Behind a cat's litter room, this board closes the cabinet, lets in air and light near the top, props the rear edge of a loaded shelf and holds a mains outlet. Heights are from the ground and widths from the cabinet's middle: the side walls are 768 apart with grooves 5 deep, cut to suit the board; the shelf's groove ends at 522; a rail 15 thick stands in front of the board from 18 to 58 high; and the board must stay 30 clear of the ground. The outlet's centre is 261 to the left at 245 high, with a 55 mm flange in front, a 45 mm thread, a 4.5 mm key 23 above its centre, and a nut that can clamp at most 6.5 mm. Plugs push on it with 70 N. 10,000 are needed a year, in damp air.

The plug's push settles the thickness. MDF of 6 mm is the thickest common sheet that the outlet's nut can still clamp, and it is 3.4 times as stiff as 4 mm. I expect about 2 mm of give at 70 N, to be tested.

The board is 776.4 x 488. That leaves 0.8 mm at each side for paint and saw tolerance, while the upper edge reaches the bottom of the shelf's groove and so carries the shelf. The lower edge ends 34 above the ground. Four 4 mm holes, 200 apart and 12 above that edge, take screws into the rail and tie the two together.

The outlet gets a 46 mm hole with a 5 mm notch at the top for its key, so it can't turn as the nut is tightened. Three 27 mm vents sit 220 apart, 395 above the lower edge. The board is sawn and routed, and the paint covers the holes' edges too.

The part in OpenSCAD (millimetres):

```openscad
// Lower back; z = 0 is its lower edge, 34 above the ground.

$fn = 96;

WIDTH = 800;
BOARD = 15;
OVERHANG = 1;
FLOOR_Z = 58;
SHELF_Z = 517;
INNER = WIDTH - 2 * (BOARD + OVERHANG);
LOWER_BACK_T = 6;
GROOVE_D = 5;
PANEL_PLAY = 0.8;
BACK_W = INNER + 2 * (GROOVE_D - PANEL_PLAY);
LOWER_BACK_Z = FLOOR_Z - 24;
LOWER_BACK_H = SHELF_Z + GROOVE_D - LOWER_BACK_Z;  // the shelf rests on it
BACK_SCREWS = 4;
BACK_SCREW_PITCH = 200;
BACK_SCREW_Z = FLOOR_Z - 12;
BACK_SCREW_HOLE = 4;
VENT_D = 27;
VENT_PITCH = 220;
VENT_Z = 429;
VENTS = 3;
OUTLET_X = -261;
OUTLET_Z = 245;
OUTLET_HOLE = 46;
KEY_NOTCH = 5;

// A row of n circles, centred on x = 0
module circle_row(n, pitch, d) {
    for (i = [0 : n - 1])
        translate([(i - (n - 1) / 2) * pitch, 0])
            circle(d = d);
}

module back_profile() {
    difference() {
        translate([-BACK_W / 2, 0])
            square([BACK_W, LOWER_BACK_H]);

        translate([0, VENT_Z - LOWER_BACK_Z])
            circle_row(VENTS, VENT_PITCH, VENT_D);

        translate([0, BACK_SCREW_Z - LOWER_BACK_Z])
            circle_row(BACK_SCREWS, BACK_SCREW_PITCH, BACK_SCREW_HOLE);

        translate([OUTLET_X, OUTLET_Z - LOWER_BACK_Z]) {
            circle(d = OUTLET_HOLE);
            translate([0, OUTLET_HOLE / 2])  // takes the outlet's key
                circle(d = KEY_NOTCH);
        }
    }
}

module back() {
    rotate([90, 0, 0])
        linear_extrude(height = LOWER_BACK_T, center = true)
            back_profile();
}

back();
```
